This is the first of four jaws in a self-centring chuck, 3,000 a year. It slides radially and grips bar of 4 to 85 mm with its inner end, and rings of 65 to 200 mm from inside. Three more jaws close with it at 90° spacing.

Heights are from the chuck's mounting face. The slot has a 12 mm throat between two ribs, from 61 up to the chuck's face at 75. Below the ribs it is 23.2 wide, down to 51.5. It runs from the chuck's 65 mm bore out to the rim, at radius 100. A spiral rib drives the jaw from behind: 8 mm pitch, 4 wide, floor at 51.5, crest at 55.95, turns of radius 49 to 71. When the gripping end stands at radius 15.5, the rib's middle crosses this slot at 51.4, 59.4 and 67.4.

Grip is 9.25 kN, taken at height 92.5. Nothing may reach beyond 125. The jaw must be told apart from the other three. Chips and cutting oil are everywhere.

Wear on the teeth and guides, with bending in the foot, leads to 20MnCr5: a forged blank, milled, case-hardened and ground.

The jaw is 22 wide and 85 long. Its tip is 3.5 wide between 45° bevels, so four tips close to a 3.5 mm square and a 4 mm bar is gripped first. Outer faces at 30 and 58 mm from the tip cover bores from 63.5 to 201; their 30 mm radius bears at the middle even in the smallest.

Ten teeth, 3.8 thick, start 6 mm behind the tip, which puts the spiral midway in their gaps. The hollow flank's radius of 100 is flatter than the outermost turn, and the round flank's 40 is tighter than the innermost, so the teeth pass everywhere.

Side grooves leave an 11.96 waist and a foot lip 4.48 thick. With the jaw wide open, tipping loads the lip with 427 N/mm, about 370 MPa in bending. Six serrations cross the gripping face, and one dot marks the jaw.

The part in build123d (millimetres):

```python
"""Jaw 1."""

from math import pi, sqrt
from build123d import *

FILLET = 0.5
GUIDE = 0.04
BODY_H = 75
FLOOR_Z = 56
THROAT, RIB_Z, RIB_EDGE = 12, 61, 0.8  # the guide ribs reach up to the face, and their tips guide the jaws sideways
DOT_R = 1
DOT_PITCH = 4
JAW_DOT = (66, 0)
JAW_W, TIP_W = 22, 3.5  # the tips close to 0.5 under the smallest bar
PITCH, FIRST_TOOTH, TOOTH_W, HOLLOW_R, ROUND_R = 8, 6, 3.8, 100, 40
JAW_L, LAST_TOOTH = 85, 7  # the last tooth starts no nearer to the end
STEPS, STEP_R = ((30, 110), (58, 99), (JAW_L, 88)), 30  # end and height of each step, for bores of 65 to 200
SERRATIONS, SERRATION_Z, SERRATION_PITCH, SERRATION_W, SERRATION_DEPTH = 6, 80, 5, 1.5, 0.8
WAIST = THROAT - GUIDE  # between the guide grooves
SPIRAL_Z = 51.5
SPIRAL_ASIDE = PITCH / (2 * pi)  # its centres of curvature lie this far beside a slot's middle
TOOTH_Z, JAW_Z = SPIRAL_Z + FILLET, FLOOR_Z + FILLET
UP, DOWN = (Align.CENTER, Align.CENTER, Align.MIN), (Align.CENTER, Align.CENTER, Align.MAX)


def dots(number, x, y):
    """Where the dots of a jaw or slot lie, in a row along it."""
    return [(x + k * DOT_PITCH, y) for k in range(number)]


def jaw_teeth(number):
    """Where each tooth's hollow flank lies; a jaw's teeth stand a quarter pitch behind those of the jaw before."""
    first = FIRST_TOOTH + (number - 1) * PITCH // 4
    return range(first, JAW_L - LAST_TOOTH + 1, PITCH)


number = 1

half, top = JAW_W / 2, STEPS[0][1]
with BuildPart() as jaw:
    # Steps, rounded to grip in a bore
    for end, height in STEPS:
        side = end - STEP_R + sqrt(STEP_R**2 - half**2)
        with BuildSketch(Plane.XY.offset(JAW_Z)):
            with BuildLine():
                Polyline((side, half), (0, half), (0, -half), (side, -half))
                ThreePointArc((side, -half), (end, 0), (side, half))
            make_face()
        extrude(amount=height - JAW_Z)
    for _, tread in STEPS[1:]:
        fillet(jaw.edges().filter_by(GeomType.CIRCLE).filter_by_position(Axis.Z, tread, tread).sort_by(Axis.X)[0], FILLET)
    # Crescent teeth: flatter than the spiral's outer turn on one flank, tighter than its inner turn on the other
    with BuildSketch(mode=Mode.PRIVATE) as tooth:
        with Locations((TOOTH_W - ROUND_R, SPIRAL_ASIDE)):
            Circle(ROUND_R)
        with Locations((-HOLLOW_R, SPIRAL_ASIDE)):
            Circle(HOLLOW_R, mode=Mode.SUBTRACT)
        Rectangle(2 * PITCH, JAW_W, mode=Mode.INTERSECT)
    with BuildSketch(Plane.XY.offset(TOOTH_Z)):
        with Locations(*[(x, 0) for x in jaw_teeth(number)]):
            add(tooth.sketch)
    extrude(amount=JAW_Z - TOOTH_Z)
    roots = jaw.edges().filter_by(GeomType.CIRCLE).filter_by_position(Axis.Z, JAW_Z, JAW_Z)
    fillet([edge for edge in roots if edge.radius > STEP_R + 1], FILLET)
    # Bevels, on which the four tips meet
    with BuildSketch(Plane.XY.offset(TOOTH_Z)):
        Polygon((0, TIP_W / 2), (half, TIP_W / 2 + half), (0, TIP_W / 2 + half), align=None)
        mirror(about=Plane.XZ)
    extrude(amount=top - TOOTH_Z, mode=Mode.SUBTRACT)
    # Guide grooves
    with BuildSketch(Plane.YZ):
        with Locations((0, (RIB_Z + BODY_H) / 2)), GridLocations(WAIST + JAW_W, 0, 2, 1):
            RectangleRounded(JAW_W, BODY_H - RIB_Z + GUIDE, RIB_EDGE)
    extrude(amount=JAW_L, mode=Mode.SUBTRACT)
    # Serrations across the gripping face
    with Locations(*[(0, 0, SERRATION_Z + k * SERRATION_PITCH) for k in range(SERRATIONS)]):
        Box(2 * SERRATION_DEPTH, JAW_W, SERRATION_W, align=UP, mode=Mode.SUBTRACT)
    with Locations((0, 0, STEPS[-1][1])), Locations(*dots(number, *JAW_DOT)):
        Cone(0, DOT_R, DOT_R, align=DOWN, mode=Mode.SUBTRACT)

result = jaw.part
```
